Cover round the left wheel of an indoor delivery robot, between a flat-looking side panel and the body's waist. Datum: floor under the axle's middle; x right, y forward, z up.

- Side panel: 3 mm thick, on a cylinder of radius 2,600 that leans in 4° upward, outside at x = -280 for y = 60, z = 42. Its edge passes (y, z) (304, 42), (286, 129), (219, 220), (93, 279), (-108, 235), (-194, 166), (-262, 42). The arch supports it along this edge.
- Waist: outside at x = -228 as far back as y = -163, where it rounds inward with radius 58. The cover crosses the plane x = -228 at (326, 42), (305, 134), (239, 243), (102, 318), (-122, 255), (-226, 207), (-295, 42).
- Tail lamp, behind the waist's corner: outer edge at x = -190.5, from z = 44 to 248. The cover ends beside it, about in line with the tail's surface, at (y, z) (-256, 217), (-289, 155), (-316, 42).
- Wheel: 170 x 50, centre (-235, 0, 85). It must come out sideways with the panel off.
- Brackets behind, with M3 threads at (y, z) (275, 73), (63, 250), (-218, 73). The last two screws also hold the panel.
- Nothing below z = 42.
- Trolley knocks, daily disinfectant. 150 a year.

The surface has to run from the waist's line to the panel's line and curve both ways, so sheet bending is out. At 150 a year a vacuum-forming mould is affordable and an injection mould isn't. I form ABS from 4 mm sheet, rout it and paint it. The draw makes the surface about 1.3 times as large, so 4 mm thins to the drawn 3 mm on average; a 3 mm sheet would leave only 2.3 mm.

From the waist the band sweeps out to a rounded shoulder 8 mm outside the panel's edge, then turns onto a land that lies 3 mm under the panel's outside. The panel rests on that land along its whole curved edge. Inward, the band runs on to x = -191, 37 mm behind the waist's face, so the seam has a surface behind it. Round the waist's rear corner that surface narrows to nothing, and from there down the band's edge stops 0.5 mm short of the tail lamp.

The middle of the land is routed away from y = -200 to 252 and up to z = 250, with 8 mm corners, which lets the wheel out sideways. Two 3.4 mm holes pass the panel's screws. The third is countersunk, because its head lies under the panel and would otherwise lift it.

The part in CadQuery (millimetres):

```python
"""Left arch."""

import math
import cadquery as cq

WALL = 3  # all ABS covers
HALF = 228  # half width of tower and waist
SKIRT_Z = 42  # lower edge of all base covers
PANEL_X, PANEL_CROWN_Y, PANEL_R, PANEL_LEAN = 280, 60, 2600, 4  # the white panels lie on a leaning cylinder
ARCH_ROOT_X = 191
ARCH_MARGIN, ARCH_EDGE_R = 8, 5
ARCH_RAILS = [  # y and z of: the white panel's edge, the arch at the waist, the arch at its root
    ((305, 0), (328, 0), (338, 0)), ((304, 42), (326, 42), (336, 42)), ((299, 84), (321, 87), (331, 89)), ((286, 129), (305, 134), (314, 138)),
    ((259, 177), (277, 189), (285, 196)), ((219, 220), (239, 243), (247, 253)), ((159, 259), (177, 293), (183, 308)), ((93, 279), (102, 318), (104, 334)),
    ((20, 280), (22, 315), (22, 329)), ((-49, 263), (-58, 281), (-60, 288)), ((-108, 235), (-122, 255), (-137, 261)), ((-157, 202), (-182, 236), (-214, 246)),
    ((-194, 166), (-226, 207), (-256, 217)), ((-224, 124), (-259, 150), (-289, 155)), ((-248, 80), (-283, 90), (-309, 93)), ((-262, 42), (-295, 42), (-316, 42)),
    ((-274, 2), (-304, -4), (-320, -8))]
ARCH_OPENING = [(252, 0), (252, 108), (228, 160), (148, 230), (102, 243), (84, 237), (42, 237), (20, 250), (-56, 226), (-140, 176), (-188, 118), (-200, 92), (-200, 0)]
PANEL_SCREWS = [(63, 250), (-218, 73)]  # y, z
ARCH_SCREW = (275, 73)  # under the panel
sin, cos, tan = (lambda a, f=f: f(math.radians(a)) for f in (math.sin, math.cos, math.tan))


def steps(a, b, count):
    return [a + (b - a) * k / (count - 1) for k in range(count)]


def bore(at, way, d, length):
    """A round hole or pin that reaches length to both sides of a point."""
    return cq.Workplane(facing(at - way * length, way)).circle(d / 2).extrude(2 * length)


def facing(at, way):
    """A plane whose z points this way."""
    return cq.Plane(origin=at, normal=way)


PANEL_AXIS_X = PANEL_R / cos(PANEL_LEAN) - PANEL_X  # at SKIRT_Z


def on_panel(y, z, depth=0):
    """A point so deep under the left white panel's outside, and the outward direction there."""
    reach = math.sqrt((PANEL_R - depth) ** 2 - (y - PANEL_CROWN_Y) ** 2)
    point = cq.Vector(PANEL_AXIS_X - reach / cos(PANEL_LEAN) + (z - SKIRT_Z) * tan(PANEL_LEAN), y, z)
    return point, cq.Vector(-reach * cos(PANEL_LEAN), y - PANEL_CROWN_Y, reach * sin(PANEL_LEAN)).normalized()


def panel_seat(y, z, depth):
    """The same, reached square to the panel from a place on its outside."""
    point, out = on_panel(y, z)
    return point - out * depth, out


arch_rails = [
    cq.Edge.makeSpline([cq.Vector(*row[k]) for row in ARCH_RAILS], parameters=[float(i) for i in range(len(ARCH_RAILS))])
    for k in range(3)
]


def arch_row(u):
    """Points across the left arch at station u: from its root over the band and round the shoulder onto the land under the panel."""
    edge, waist, root = (rail.positionAt(u, mode="parameter") for rail in arch_rails)
    along = arch_rails[0].tangentAt(u, mode="parameter")
    out = cq.Vector(along.y, -along.x, 0)

    def land(inward):
        p = edge - out * inward
        return on_panel(p.x, p.y, WALL)[0]

    rails = [cq.Vector(-ARCH_ROOT_X, root.x, root.y), cq.Vector(-HALF, waist.x, waist.y), land(-ARCH_MARGIN)]

    def band(x):
        return sum((p * math.prod((x - q.x) / (p.x - q.x) for q in rails if q is not p) for p in rails), cq.Vector())

    corner = rails[2]
    start, end = band(corner.x + ARCH_EDGE_R), land(ARCH_EDGE_R + 1 - ARCH_MARGIN)
    row = [band(x) for x in steps(7 - ARCH_ROOT_X, start.x, 10)]
    row += [start * (1 - t) ** 2 + corner * (2 * t * (1 - t)) + end * (t * t) for t in steps(0, 1, 7)[1:]]
    return row + [land(v) for v in (2, 7, 14, 24, 36, 50, 64)]


def arch_face(depth):
    net = [arch_row(u) for u in steps(0, len(ARCH_RAILS) - 1, 65)]
    if depth:

        def near(i, j):
            return net[min(max(i, 0), len(net) - 1)][min(max(j, 0), len(net[0]) - 1)]

        def way(p, a, b):
            return sum(((v - w).normalized() for v, w in ((b, p), (p, a)) if (v - w).Length), cq.Vector())

        net = [[p - way(p, near(i - 1, j), near(i + 1, j)).cross(way(p, near(i, j - 1), near(i, j + 1))).normalized() * -depth
                for j, p in enumerate(row)] for i, row in enumerate(net)]
    return cq.Face.makeSplineApprox(net, tol=0.03)


def under_arch(depth):
    return cq.Workplane(obj=cq.Solid.extrudeLinear(arch_face(depth), cq.Vector(120, 0, 0)))


def turned(*outline):
    """A solid of revolution about z, from its outline in r and z."""
    return cq.Workplane("XZ").polyline(outline).close().revolve(360, (0, 0), (0, 1))


def make_arch_left():
    opening = (
        cq.Workplane("YZ", origin=(-301, 0, 0))
        .polyline(ARCH_OPENING).close()
        .extrude(301)
        .edges("|X").fillet(8)
    )
    arch = (
        cq.Workplane("XY", origin=(-300, -400, SKIRT_Z))
        .box(300 - ARCH_ROOT_X, 800, 400 - SKIRT_Z, centered=False)
        .cut(opening)
        .intersect(under_arch(0))
        .cut(under_arch(WALL))
    )
    for y, z in PANEL_SCREWS:
        arch = arch.cut(bore(*panel_seat(y, z, WALL), 3.4, 6))
    screw = turned((0, -6), (1.7, -6), (1.7, -1.76), (3.36, -0.1), (3.36, 1), (0, 1))  # countersunk for ISO 10642 M3
    seat = facing(*panel_seat(*ARCH_SCREW, WALL))
    return arch.cut(cq.Workplane(obj=screw.val().moved(seat.location)))


result = make_arch_left()
```
